The driven half of an engine clutch also has to drive two A-section V-belts. Lengths are from the engine's flange. The drum turns on two bearings of 55 mm outside diameter, at 24 to 37 and 39 to 52. The hub's shoe carrier, 76 mm across, runs from 58 to 78, and its lined shoes reach out to a 108 mm circle. The belts need a pitch diameter of 112 mm, with their centres at 31 and 46. A fixed plate ends at 18.

At idle the drum must stand still while the hub turns inside it. At work it runs at 3,600 rpm with 400 N of belt pull, and it takes 26 N m and some heat when the clutch slips. 2,000 are needed a year.

Cast iron is a good friction partner for the linings, soaks up slipping heat and cuts clean grooves, so pulley and drum are one casting. It runs from 21 to 79 mm and clears the fixed plate by 3.

The grooves lie straight above the two bearings. Belt pull then falls between them and doesn't tilt the drum while it idles.

The 108 mm friction bore starts at 56.5 mm, 1.5 short of the shoe carrier, and goes 1 mm past the shoes' outer edge. The rim around it is 5.3 mm thick. At 3,600 rpm it moves at 22 m/s, and 7,200 x 22.4² is only 3.6 MPa of hoop stress.

A shoulder at 24 mm and a groove for a 55 mm circlip at 37 lock the first bearing, which places the drum endwise. Seats, bore and grooves are turned, and the drum is blackened.

The part in CadQuery (millimetres):

```python
"""Clutch drum."""

import math
import cadquery as cq


def tan(angle): return math.tan(math.radians(angle))


SIDES = (-1, 1)
DRIVE_D = 112
GROOVE_W, GROOVE_ANGLE, GROOVE_TOP, GROOVE_DEPTH, GROOVE_PITCH, PULLEY_W = 11, 34, 3.3, 12, 15, 35
PULLEY_FROM = 21  # from the engine's flange
GROOVES = [(PULLEY_W + side * GROOVE_PITCH) / 2 for side in SIDES]
SPIDER_AT = 58
IDLER_AT = 24
IDLER_W = 13
IDLER_OD = 55
DRUM_BORE = 108
SHOE_W = 20
HUB_END = SPIDER_AT + SHOE_W


def groove_half(depth): return GROOVE_W / 2 + (GROOVE_TOP - depth) * tan(GROOVE_ANGLE / 2)


def grooved_rim(pitch_d, start, end):
    r = pitch_d / 2 + GROOVE_TOP
    vees = [(r - depth, start + z + side * groove_half(depth)) for z in GROOVES for depth, side in ((0, -1), (GROOVE_DEPTH, -1), (GROOVE_DEPTH, 1), (0, 1))]
    return [(r - 0.5, start), (r, start + 0.5), *vees, (r, end - 0.5), (r - 0.5, end)]


DRUM_END, DRUM_FLOOR, BORE_CLIP_R, BORE_CLIP_W = HUB_END + 1, SPIDER_AT - 1.5, 29, 2.15  # groove for a DIN 472 circlip 55
BORE_CLIP_AT, IDLER_SEAT = IDLER_AT + IDLER_W, (IDLER_OD - 0.005) / 2  # seat K7
DRUM_INSIDE = [(DRUM_BORE / 2, DRUM_END), (DRUM_BORE / 2, DRUM_FLOOR), (IDLER_SEAT + 0.5, DRUM_FLOOR), (IDLER_SEAT, DRUM_FLOOR - 0.5), (IDLER_SEAT, IDLER_AT),
               (IDLER_OD / 2 - 2.5, IDLER_AT), (IDLER_OD / 2 - 2.5, PULLEY_FROM)]

drum = (
    cq.Workplane("XZ")
    .polyline(grooved_rim(DRIVE_D, PULLEY_FROM, DRUM_END) + DRUM_INSIDE)
    .close()
    .revolve(360, (0, 0, 0), (0, 1, 0))
)
bore_clip = cq.Workplane("XY", origin=(0, 0, BORE_CLIP_AT)).circle(BORE_CLIP_R).extrude(BORE_CLIP_W)

result = drum.cut(bore_clip)
```
